A ladder's locking hinge turns on this piece, which must hold the stack together for good and still leave it free to swing through 180°. Two fixed shells of 2 mm steel have their outside faces 10.85 mm either side of the mid-plane, one with a 12.1 mm hole and the other with a 10.1 mm hole; between them turns a member 17 mm thick with 12.1 mm holes, and a raised ring on each shell leaves a flat of 14 mm radius round the hole. The lock's reaction is up to 12.9 kN, shared by both sides, in outdoor use, and 120,000 are fitted a year.

A plain rivet would squeeze the shells onto the turning member as it is set. This one has a shoulder: a 12 mm journal steps down to a 10 mm tail at the second shell's inner face. Setting the tail clamps only that shell against the shoulder, and the turning member keeps 0.7 mm of side play.

Each side takes 6.45 kN. Where the tail leaves the shoulder its section is still almost solid, 78 mm², and the shear is about 82 MPa. Bearing is the closer figure: 6,450 / (10 x 2) = 322 MPa on the shell's hole.

The tail's end is hollow, 7 mm in bore, so it rolls over at a moderate force to 15 mm across. The head is 20 mm across and 2.5 mm high, and both ends fit inside the rings. The shape suits cold heading from soft C10C steel, which also lets the tail roll without cracking. Zinc plating protects it.

CAD program (OpenSCAD, mm):

```openscad
// Pivot. As set, its tail rolled over.

$fn = 96;

RAIL_T = 25.5;
RAIL_SIDE = 1.75;
SHEET = 2;
PIVOT_HEAD = 20;
JOURNAL = 12;
PIVOT = 10;
PIVOT_BORE = 7;
SHANK_PLAY = 0.3;
HALF = (RAIL_T - SHANK_PLAY) / 2 - RAIL_SIDE;

// The shoulder takes the riveting, and leaves the inner member free.
shoulder = SHEET - HALF;
bore = PIVOT_BORE / 2;
rim = 0.75 * PIVOT;
top = -HALF - 2;
roll = 1.8;

// points of an arc about c, from angle a to angle b
function arc(c, r, a, b, steps = $fn / 4) =
    [for (i = [0:steps]) let (t = a + (b - a) * i / steps) c + r * [cos(t), sin(t)]];

// (r, z) from the head's top round the tail into its hollow
rotate_extrude()
    polygon(concat(
        [
            // head
            [0, HALF + 2.5],
            [JOURNAL / 2, HALF + 2.5],
            [PIVOT_HEAD / 2, HALF + 1],
            [PIVOT_HEAD / 2, HALF],
            // journal
            [JOURNAL / 2, HALF],
            [JOURNAL / 2, shoulder + 0.3],
            [JOURNAL / 2 - 0.3, shoulder],
            [PIVOT / 2, shoulder],
            // tail
            [PIVOT / 2, -HALF],
            [rim, -HALF]
        ],
        arc([rim - roll, top + roll], roll, 0, -90),
        arc([bore + roll, top + roll], roll, -90, -180),
        [
            // hollow
            [bore, 0.5 - HALF],
            [0, shoulder]
        ]
    ));
```
